Two tubular booms carry hand loads over the wearer's shoulders. Each needs a root fitting that joins the round tube to a flat yoke plate.

Measured from the fitting's mouth, along the boom:

- The boom is 25 mm across with a 2 mm wall, and enters by 70 mm.
- Two M6 bolts at 18 and 58 pass through the fitting, the boom and the yoke.
- The yoke's face lies 15 mm behind the boom's axis. The bolt heads, and a flat 2 mm lug under the upper one, need a flat seat 15 mm in front of it.
- The boom must not rattle, although tube and bore need clearance for fitting.
- Worst load: 250 N in one hand, which makes 65 N m at the mouth and 80 N m at the foot.
- Outdoors, with sand and sweat.
- 1,000 a year, with no dedicated tooling.

Bolting a thin round tube straight to a flat plate would bear on two lines and crush it. This fitting grips the tube all round over 70 mm. I turn it from aluminium bar, 34 mm across and 73 long, bored in one chucking, then mill two flats 30 mm apart. One lies on the yoke and the other seats the bolt heads.

The bore is 25.2 mm, so the boom slides in past a small lead chamfer. A 2 mm slit down one side lets the bolts draw the flats together. Taking up 0.2 mm on the diameter closes the slit by only 0.6 mm. The wall is 2.4 mm behind the flats and 4.4 mm at the sides. Closing bends mainly the side opposite the slit, and takes about 0.9 kN from each bolt; 4 N m gives some 3 kN.

At the bottom the bore steps down to 22 mm, and the tube's end stands on that ledge. The top 10 mm is turned to 29.5 mm, just inside the flats.

The part in CadQuery (millimetres):

```python
"""Boom socket. Its mouth is at z = 0; one flat lies on the yoke, and the bolts' heads on the other."""

import cadquery as cq

TUBE_D = 30
M6_CLOSE = 6.4
SOCKET_D, SOCKET_L, COLLAR_D, COLLAR_L = 34, 73, 29.5, 10
SOCKET_BORE, SOCKET_DEPTH, SOCKET_LEAD, SOCKET_LEDGE = 25.2, 70, 0.6, 22
SOCKET_SLIT, CROSS_BOLTS = 2, (18, 58)  # at 4 N m the cross bolts draw the slit socket shut on the boom

slit = cq.Workplane("XY").box(SOCKET_D, SOCKET_SLIT, 3 * SOCKET_L, centered=(False, True, True))
bolts = (
    cq.Workplane("XZ")
    .pushPoints([(0, -at) for at in CROSS_BOLTS])
    .circle(M6_CLOSE / 2)
    .extrude(TUBE_D, both=True)
)

socket = (
    cq.Workplane("XY")
    .circle(COLLAR_D / 2)
    .extrude(-SOCKET_L)
    .union(cq.Workplane("XY", origin=(0, 0, -COLLAR_L)).circle(SOCKET_D / 2).extrude(COLLAR_L - SOCKET_L))
    .faces(">Z")
    .workplane(origin=(0, 0, 0))
    .cskHole(SOCKET_BORE, SOCKET_BORE + 2 * SOCKET_LEAD, 90, depth=SOCKET_DEPTH)
    .faces(">Z")
    .workplane(origin=(0, 0, 0))
    .hole(SOCKET_LEDGE)
    .intersect(cq.Workplane("XY").box(2 * SOCKET_D, TUBE_D, 3 * SOCKET_L))
    .cut(slit)
    .cut(bolts)
)

result = socket
```
